Wheels and sprockets on a toy robot's axles need something that keeps them, and the axles, from drifting sideways.

- The axle is a cross, 4.7 mm over its arms, which are 1.86 mm thick.
- The piece turns with the axle and rubs against the face of a beam, whose hole has a 6.2 mm counterbore. It must not fall into that.
- It fills one grid layer of 8.0 mm. Other pieces turn on axles 8.0 mm away.
- A child slides it on by hand, from either end, and pulls it off again.
- It should stay put under about 5 N along the axle. Above that it may slip, but not crack.
- 700,000 a year; each robot has fourteen.

Gripping the axle all round would make the force depend on every face of the cross. The hole therefore clears the axle, at 4.82 mm across with 1.9 mm arms, and two short nibs 4.62 mm apart pinch it by 0.08 mm. They sit halfway along and have ramps both ways, so either end can go first. I expect it to slide at about 8 N, to be tested.

The ends are flanges 7.4 mm across: wider than the 6.2 mm counterbore, narrower than the 8 mm grid. Between them the body narrows to 6.7 mm, which gives fingers an edge and leaves about 0.9 mm outside the arms. The length of 7.8 mm leaves 0.2 mm in the layer.

ABS is stiff enough for the nibs to bite. The beams are ABS too, which is a poor pair for dry running: it can squeak and wear. At this light load I accept that, but it is to be tested as well.

It is injection moulded, to finer limits than usual. If 0.08 mm of pinch gives 8 N, 5 N takes 0.05 mm, so the axle and the nibs' span may lose only 0.03 mm between them. Ordinary moulding, at about ±0.05 mm on each, could lose the whole grip. The tools must hold both sizes to ±0.01 mm, which leaves at least 0.06 mm, or about 6 N.

The part in FreeCAD (millimetres):

```python
"""Bush."""

import FreeCAD as App
import Part
from FreeCAD import Vector

GRID = 8
BEAM_W = 7.4
BEAM_T = 7.8
CROSS_D = 4.82
CROSS_W = 1.9
NIB_SPAN = 4.62
NIB_W = 0.6
NIB_L = 1.2


def centred_box(x, y, z):
    """A box centred on the origin."""
    return Part.makeBox(x, y, z, Vector(-x / 2, -y / 2, -z / 2))


def turned(*profile):
    """A body of revolution about z from (radius, z) points."""
    # drawn on the YZ plane, which keeps the seam clear of the nibs on x
    points = [Vector(0, r, z) for r, z in profile]
    face = Part.Face(Part.makePolygon(points + points[:1]))
    return face.revolve(Vector(0, 0, 0), Vector(0, 0, 1), 360)


def cross(across, arm, length):
    """The cross of an axle or of its hole, centred on z."""
    arms = centred_box(across + 1, arm, length).fuse(centred_box(arm, across + 1, length))
    round_bar = Part.makeCylinder(across / 2, length, Vector(0, 0, -length / 2))
    # the seam goes between the arms
    round_bar.rotate(Vector(0, 0, 0), Vector(0, 0, 1), 45)
    return arms.removeSplitter().common(round_bar)


def nibs():
    """Two short ramped nibs on the x axis, centred on z."""
    r, end = NIB_SPAN / 2, NIB_L / 2
    ring = turned((r, -end), (r + 0.2, -end - 1), (r + 0.2, end + 1), (r, end))
    return ring.common(centred_box(GRID, NIB_W, GRID))


def cross_hole(length=GRID, grips=(0,)):
    """A cross hole, centred on z, with a pair of nibs at each height in grips."""
    body = cross(CROSS_D, CROSS_W, length)
    for z in grips:
        body = body.cut(nibs().translated(Vector(0, 0, z)))
    return body


def bush(length, flange):
    half = [(0, length / 2), (BEAM_W / 2, length / 2), (BEAM_W / 2, length / 2 - flange), (3.35, length / 2 - flange - 0.4)]
    body = turned(*half, *[(r, -z) for r, z in reversed(half)])
    return body.cut(cross_hole())


result = bush(BEAM_T, 1.4)
Part.show(result)
```
